The bottom block of a 2 t hoist joins the chain's last link to a swivelling hook. It is split along its upright axis, and one drawing serves both halves: 6,000 a year. Datum: the underside of the hook's thrust bearing, heights upward.

- Bearing 42 mm across and 11 mm high; on it a nut 40 mm across and 29 mm high. The nut and the bearing's upper race turn with the hook.
- The hook's 25 mm shank comes from below. Its shoulder stands at -12.
- The last link lies in the parting plane, centred at 97: wire 10 mm, up to 10.8 at the weld, inside length 30, inside width at least 12, outside width 33.5.
- A loose coil spring, 45 mm across, stands on top.

The chain pulls with 19.6 kN, and the block must bear four times that before breaking. It gets knocked about and rained on.

Two halves that shut round link and bearing need no pin through the chain. Each has half of the link's bed, 5.5 mm deep, round an island 11.5 mm wide. The link hangs on the two islands. Each takes 9.8 kN on a root of about 204 mm², or 48 MPa in shear.

Below, a floor 11 mm thick carries the bearing. It shears over half the bearing's rim, 66 × 11 mm, at 13.5 MPa. The shank has a bore of 25.5 mm, bearing and nut a room of 42.5 mm, so the hook turns freely.

Two M8 screws hold the halves together. They sit between nut room and link, with nearly 10 mm of steel left to the bed. The top is flat for the spring.

Knocks and the fourfold load call for 42CrMo4, drop-forged with its hollow and then quenched and tempered. Joint face, bed, rooms, top and underside are milled. Breaking is to be tested.

The model, in build123d:

```python
"""Hook holder. Heights count from the hook's seat: the brief's datum, the bearing's underside, lies at z = 107."""

from math import hypot
from build123d import *

WIRE = 10
PITCH = 30
LINK_W = 33.5
LINK_L = PITCH + 2 * WIRE
HOLDER_BOTTOM, THRUST_AT, THRUST, HOOK_NUT_H, LAST_LINK = 96, 107, (25, 42, 11), 29, 204
HOOK_NUT_AT = THRUST_AT + THRUST[2]
HOLDER_TOP, HOLDER_HALF, THRUST_ROOM = LAST_LINK + 4, 16, THRUST[1] + 0.5
HOLDER_SCREWS, HOLDER_BORE, NUT_ROOM_TOP = [(-18, 170), (18, 170)], 25.5, HOOK_NUT_AT + HOOK_NUT_H + 1
BED_OUTSIDE, BED_ISLAND, BED_DEPTH, BED_R = (LINK_L + 1, LINK_W + 2), (PITCH - 0.1, 11.5), 5.5, 3  # for a weld of 10.8 and an inner width of 12
CUT, COMMON = Mode.SUBTRACT, Mode.INTERSECT
ACROSS = Plane.YZ
ORIGIN = ((0, 0),)


def outline(points):
    """A polygon; a third number rounds that corner."""
    if sum(a[0] * b[1] - a[1] * b[0] for a, b in zip(points, [*points[1:], points[0]])) < 0:
        points = points[::-1]
    face = Face(Wire.make_polygon([p[:2] for p in points]))
    for x, y, radius in (p for p in points if len(p) == 3):
        face = face.fillet_2d(radius, [min(face.vertices(), key=lambda v: hypot(v.X - x, v.Y - y))])
    return Sketch([face])


def oblong(x0, x1, y0, y1, radius=0):
    return outline([(x, y, radius) if radius else (x, y) for x, y in ((x0, y0), (x1, y0), (x1, y1), (x0, y1))])


def slot(length, width, centre=(0, 0), angle=0):
    with BuildSketch() as sketch:
        with Locations(centre):
            SlotOverall(length, width, rotation=angle)
    return sketch.sketch


def pad(sketch, start, end, mode=Mode.ADD, plane=Plane.XY):
    extrude(plane.offset(start) * sketch, end - start, dir=plane.z_dir, mode=mode)


def boss(d, start, end, places=ORIGIN, plane=Plane.XY, mode=Mode.ADD):
    with BuildSketch() as sketch:
        with Locations(*places):
            Circle(d / 2)
    pad(sketch.sketch, start, end, mode, plane)


def hole(d, start, end, places=ORIGIN, plane=Plane.XY):
    boss(d, start, end, places, plane, CUT)


def turned(profile, mode=Mode.ADD):
    """Revolves (radius, z) points about z."""
    revolve(Plane.XZ * outline(profile), Axis.Z, mode=mode)


def solid_of(profile, mode=Mode.ADD):
    """Revolves an outline, closed along the axis."""
    turned([(0, profile[0][1]), *profile, (0, profile[-1][1])], mode)


def link_bed(centre):
    """The groove in which two halves shut in an end link, sunk in their joint face."""
    with BuildPart() as part:
        with BuildSketch(ACROSS):
            add(slot(*BED_OUTSIDE, (0, centre), 90))
            add(slot(*BED_ISLAND, (0, centre), 90), mode=CUT)
        extrude(amount=BED_DEPTH)
        fillet(part.faces().sort_by(Axis.X)[-1].edges(), BED_R)
    return part.part


def holder_hollow():
    with BuildPart() as part:
        turned([(0, 0), (11.5, 0), (11.5, THRUST_AT + 1, 2), (20, THRUST_AT + 3.5, 4), (20, NUT_ROOM_TOP - 7, 4), (0, NUT_ROOM_TOP - 1)])
    return Pos(-2.5, 0, 0) * part.part


def holder_forging():
    """With stock on the joint face, on both drafted ends and in the hollow."""
    with BuildPart() as part:
        solid_of([(10, HOLDER_BOTTOM - 9), (25, HOLDER_BOTTOM - 0.5, 6), (31, 120, 20), (31, HOLDER_TOP + 4)])
        pad(outline([(-1.5, HOLDER_BOTTOM - 3.4), (0, HOLDER_BOTTOM - 3.6), (35, HOLDER_BOTTOM), (35, 144), (HOLDER_HALF, 158, 6),
                     (HOLDER_HALF, HOLDER_TOP + 1, 3), (0, HOLDER_TOP + 3), (-1.5, HOLDER_TOP + 2.8)]), -35, 35, COMMON, Plane.XZ)
        add(holder_hollow(), mode=CUT)
    return part.part


with BuildPart() as part:
    add(holder_forging())
    pad(oblong(0, 35, -35, 35), HOLDER_BOTTOM, HOLDER_TOP, COMMON)
    # Shank, thrust bearing and nut, end link and screws
    hole(HOLDER_BORE, HOLDER_BOTTOM, THRUST_AT)
    hole(THRUST_ROOM, THRUST_AT, NUT_ROOM_TOP)
    add(link_bed(LAST_LINK), mode=CUT)
    hole(8.5, 0, 35, HOLDER_SCREWS, ACROSS)

result = part.part
```
